A servo motor needs its shaft. Zero is the motor's mounting face, and rearward is positive.
- Output: plain 14 mm, reaching to -30, for a clamped coupling hub.
- Front bearing: 15 x 32 x 9, from -1 to 8.
- Rotor: bore 16 mm, 32 long, from 13.5 to 45.5, slid on from the rear and bonded.
- Rear bearing: 12 x 28 x 8, from 62.5 to 70.5. A spring pushes its outer ring forward, and the shaft must carry that preload to the front bearing.
- Encoder hub: bore 6 mm, from 71.5, with an M3 set screw at 76. It mustn't slip.
- 3.8 N m peak, 3000 rpm.
- Every seat must run true to the bearings.
- Quantity: 1,500 a year.

At 3.8 N m the 14 mm end sees only 16 x 3800 / (π x 14³) = 7 MPa, so stiffness and true running decide, not strength. C45 will do. It is turned with stock left on, and all seats are then ground in one holding.

An 18 mm collar between 8 and 13.5 separates front bearing and rotor and gives both a shoulder. Everything behind it gets smaller, so rotor and rear bearing slide on from the rear. The rotor's seat is 15.95, which leaves 0.05 for adhesive. The bond carries about 0.3 MPa at peak.

Behind the rotor the shaft tapers to 15.5 and ends in a shoulder at 62.5. The spring's push enters there and leaves through the collar. The bearing seats are 0.01 over size for a light press.

The tail is 5.99 across and 7 long. A flat 0.5 deep takes the set screw, so it can't slip or raise a burr on the round seat.

The part in build123d (millimetres):

```python
"""Motor shaft."""

import math
from build123d import *

EDGE = 0.3  # broken edge
LEAD_IN = 0.5
PILOT_L = 3
FLANGE_L = 12
FRAME_L = 36
SPIGOT_L = 1.5
FLANGE_ROOM_Z = 8
BRACKET_SEAT_Z = 23.5
STACK_L = 32
ROTOR_BORE = 16
FRONT_BEARING, REAR_BEARING = (15, 32, 9), (12, 28, 8)  # 6002, 6001
SHAFT_D, SHAFT_OUT, COLLAR_D, WAIST_D = 14, 30, 18, 15.5
TAIL_D, TAIL_L, TAIL_PLAY, TAIL_FLAT, TAIL_FLAT_L = 6, 7, 0.01, 0.5, 5
SEAT_GRIP, BOND_GAP, HUB_PLAY = 0.01, 0.05, 0.02
WAVE_GAP = 1
HUB_SHOULDER_Z = -PILOT_L
STACK_Z = FLANGE_L + SPIGOT_L
WAVE_Z = FLANGE_L + FRAME_L + BRACKET_SEAT_Z - WAVE_GAP
REAR_BEARING_Z = WAVE_Z - REAR_BEARING[2]
TAIL_Z = WAVE_Z + WAVE_GAP


def broken(corners):
    """Corners (diameter, z) or (diameter, z, chamfer) of a turned outline, with the chamfers drawn out."""
    points = []
    for k, (d, z, *size) in enumerate(corners):
        for other in (corners[k - 1], corners[(k + 1) % len(corners)]) if size else ():
            share = size[0] / math.hypot((other[0] - d) / 2, other[1] - z)
            points.append((d + (other[0] - d) * share, z + (other[1] - z) * share))
        if not size:
            points.append((d, z))
    return points


def half_section(*corners):
    """The sketch of a turned piece, to be revolved about z."""
    with BuildSketch(Plane.XZ) as sketch:
        with BuildLine():
            Polyline([(d / 2, z) for d, z in broken(corners)], close=True)
        make_face()
    return sketch.sketch


SHAFT_END_D = SHAFT_D - HUB_PLAY
FRONT_SEAT_D, REAR_SEAT_D = FRONT_BEARING[0] + SEAT_GRIP, REAR_BEARING[0] + SEAT_GRIP
ROTOR_SEAT_D, TAIL_SEAT_D = ROTOR_BORE - BOND_GAP, TAIL_D - TAIL_PLAY

with BuildPart() as shaft:
    revolve(half_section(
        (0, -SHAFT_OUT), (SHAFT_END_D, -SHAFT_OUT, LEAD_IN), (SHAFT_END_D, HUB_SHOULDER_Z), (FRONT_SEAT_D, HUB_SHOULDER_Z, EDGE),
        (FRONT_SEAT_D, FLANGE_ROOM_Z), (COLLAR_D, FLANGE_ROOM_Z), (COLLAR_D, STACK_Z), (ROTOR_SEAT_D, STACK_Z),
        (ROTOR_SEAT_D, STACK_Z + STACK_L), (WAIST_D, STACK_Z + STACK_L + 2 * LEAD_IN), (WAIST_D, REAR_BEARING_Z), (REAR_SEAT_D, REAR_BEARING_Z),
        (REAR_SEAT_D, TAIL_Z, LEAD_IN), (TAIL_SEAT_D, TAIL_Z), (TAIL_SEAT_D, TAIL_Z + TAIL_L, LEAD_IN), (0, TAIL_Z + TAIL_L)), Axis.Z)
    # Flat for the encoder hub's set screw
    with Locations((TAIL_D / 2 - TAIL_FLAT, 0, TAIL_Z + TAIL_L)):
        Box(TAIL_D, TAIL_D, TAIL_FLAT_L, align=(Align.MIN, Align.CENTER, Align.MAX), mode=Mode.SUBTRACT)

result = shaft.part
```
